Please design the push rod of a caulking gun. Distances run from the barrel's closed back; "ahead" is toward the nozzle.

The rod slides in guides at the datum and at the handle's back, whose outer face is 79 mm behind. Two hardened steel plates between them, at about 50 HRC, grip it by biting anywhere along its length, so it must be uniform and softer than they are. They push it with up to 1,200 N.

In front it carries a thrust disc, 2 mm thick at the centre, held by an M6 lock nut up to 7 mm high. The disc's seat travels from 2 to 319.5 mm ahead, and the cartridge's wall guides it. Nothing may stand more than 10 mm ahead of that seat.

The user pulls the rod back by hand. At full forward travel, whatever the hand holds must still clear the handle's back, which is straight down to 60 mm below the axis. It must also clear the thumb tab that releases the rod. The tab is 13 mm wide, stands out through that back to 91 mm behind the datum, and reaches 48 mm below the axis when pressed. Outdoor use; 200,000 a year.

Fully extended, the rod is a strut about 317 mm long. At 8 mm thick and pinned at both ends, it buckles at about 4,100 N, over three times the load. At 6 mm it would buckle at 1,300 N, which is too close.

It is round C45 bar: cheap, and free to turn in its guides. It is tempered to 30 HRC, so the harder plates can bite, and zinc plated against rust.

The front is turned down to a 6 mm stud, 10 mm long, for the 2 mm disc and the nut. The shoulder behind the stud carries the thrust, so the thread doesn't.

The rear end is bent into a hook instead of carrying a separate knob. It turns down 110 mm behind the datum, drops 56.5 mm, and turns forward again. Its tip stops 5 mm short of the handle's back, so the hook never ends the travel. The top of its forward leg is 52.5 mm below the axis, so it passes 4.5 mm under the release tab. Both bends have a 12 mm radius at the centreline, and are made while the bar is soft.

The model, in FreeCAD:

```python
"""Rod."""

import math

import FreeCAD as App
import Part
from FreeCAD import Vector

BARREL_LENGTH = 332
YOKE_T = 2.5
ROD_D, HOOK_X, HOOK_TIP_X, HOOK_DROP, HOOK_R = 8, 110, 84, 56.5, 12
DISC_T = 2
DISH_DEPTH = 8
STUD_D, STUD_LENGTH = 6, 10  # M6
SEAT_X = -BARREL_LENGTH + YOKE_T + DISH_DEPTH + DISC_T  # the disc's back, with its rim against the yoke

seat = Vector(SEAT_X, 0, 0)
bend_x = HOOK_X - HOOK_R
mid = HOOK_R * math.sqrt(0.5)

p1 = Vector(bend_x, 0, 0)
p2 = Vector(HOOK_X, 0, -HOOK_R)
p3 = Vector(HOOK_X, 0, -HOOK_DROP + HOOK_R)
p4 = Vector(bend_x, 0, -HOOK_DROP)
tip = Vector(HOOK_TIP_X, 0, -HOOK_DROP)

path = Part.Wire([
    Part.LineSegment(seat, p1).toShape(),
    Part.Arc(p1, Vector(bend_x + mid, 0, -HOOK_R + mid), p2).toShape(),
    Part.LineSegment(p2, p3).toShape(),
    Part.Arc(p3, Vector(bend_x + mid, 0, -HOOK_DROP + HOOK_R - mid), p4).toShape(),
    Part.LineSegment(p4, tip).toShape(),
])
profile = Part.Wire(Part.makeCircle(ROD_D / 2, seat, Vector(1, 0, 0)))
rod = path.makePipeShell([profile], True, False)

# the shoulder behind this stud pushes the disc
stud = Part.makeCylinder(STUD_D / 2, STUD_LENGTH, seat, Vector(-1, 0, 0))

result = rod.fuse(stud).removeSplitter()
Part.show(result)
```
